Air at up to 10.3 bar pushes a piston with a 19.05 mm rubber seal along this cylinder, and the seal has to be eased in from the end at the actuator's body. That end, the datum, sits on the floor of a round recess, 24.7 mm across and 1.3 mm deep. A separate ring with a 21.2 mm bore, slid on from the far end, has a 24.6 mm spigot that reaches 0.6 mm into the recess and clamps the cylinder there with 2,100 N, and the customer must be able to slacken it and turn the cylinder to any angle. At the far end an aluminium cap plugs the bore: its 19.02 mm shank begins 26.95 mm from the datum, is 4.9 mm long, and has a round groove 0.5 mm deep centred 2.2 mm along. The cap must stay on for good against 294 N. The yearly need is 10,000.

Free turning rules out threads and keys at the body, so the tube gets a round lip that the ring can clamp at any angle. The lip is 24.64 mm across and 0.7 mm thick, and the recess centres it.

I use 304 tube drawn to its finished bore, 20.64 mm outside. The wall of 0.795 mm sees only 1.03 × 19.05 / (2 × 0.795) = 12 MPa, and the ring slips over it. The tube is annealed, because flaring stretches the lip's rim by 24% from the wall's mean diameter. The lip is then coined flat. On the bore's side its bend has a 1.6 mm radius, which leads the piston's seal in.

At 31.85 mm the tube ends level with the cap's shank. A groove is rolled 0.5 mm into the wall, 29.15 mm from the lip, and locks into the cap's groove. A thread would cut away most of so thin a wall. The cost is that tube and cap can't be parted again.

The model, in FreeCAD:

```python
"""Cylinder tube."""

import math

import FreeCAD as App
import Part
from FreeCAD import Vector

INCH = 25.4
BORE = 3 / 4 * INCH
BLOCK_L = 41.1
RECESS_D, RECESS_DEPTH = 24.7, 1.3  # centres the tube's lip and the ring's spigot
CAP_END_X = 70.8
CAP_L = 24.6
CAP_X = CAP_END_X - CAP_L
SHANK_L = 4.9
ROLL_AT, ROLL_W, ROLL_DEPTH = 2.2, 1.6, 0.5  # the groove that the roller sinks in the tube
SHANK_GROOVE_W = 2  # takes the tube's wall under it
TUBE_D = 20.64  # 13/16 in
LIP_D, LIP_T, LIP_BEND_R = RECESS_D - 0.06, 0.7, 0.8  # bent round one wall, then coined flat and true to the bore
TUBE_X = BLOCK_L / 2 - RECESS_DEPTH
TUBE_L = CAP_X + SHANK_L - TUBE_X


def roll_arc(d, at, width):
    """Three points of a rolled groove in a wall of diameter d."""
    return (
        Vector(d / 2, 0, at - width / 2),
        Vector(d / 2 - ROLL_DEPTH, 0, at),
        Vector(d / 2, 0, at + width / 2),
    )


def bend_arc(x, z, r):
    """Three points of a bend of radius r, from the wall at x to the lip's face at z."""
    k = r * (1 - math.sqrt(0.5))
    return Vector(x, 0, z + r), Vector(x + k, 0, z + k), Vector(x + r, 0, z)


inner, outer, roll_at = BORE / 2, TUBE_D / 2, CAP_X + ROLL_AT - TUBE_X
inside, outside = roll_arc(BORE, roll_at, SHANK_GROOVE_W), roll_arc(TUBE_D, roll_at, ROLL_W)
# The lip's bend leads the piston seal in
bend_inside = bend_arc(inner, 0, LIP_BEND_R + outer - inner)
bend_outside = bend_arc(outer, LIP_T, LIP_BEND_R)

lip = Part.makePolygon([bend_inside[2], Vector(LIP_D / 2, 0, 0), Vector(LIP_D / 2, 0, LIP_T), bend_outside[2]])
end = Part.makePolygon([outside[2], Vector(outer, 0, TUBE_L), Vector(inner, 0, TUBE_L), inside[2]])
wall = Part.Wire(
    [
        Part.LineSegment(inside[0], bend_inside[0]).toShape(),
        Part.Arc(*bend_inside).toShape(),
        *lip.Edges,
        Part.Arc(*reversed(bend_outside)).toShape(),
        Part.LineSegment(bend_outside[0], outside[0]).toShape(),
        Part.Arc(*outside).toShape(),
        *end.Edges,
        Part.Arc(*reversed(inside)).toShape(),
    ]
)
tube = Part.Face(wall).revolve(Vector(0, 0, 0), Vector(0, 0, 1), 360)

result = tube
Part.show(result)
```
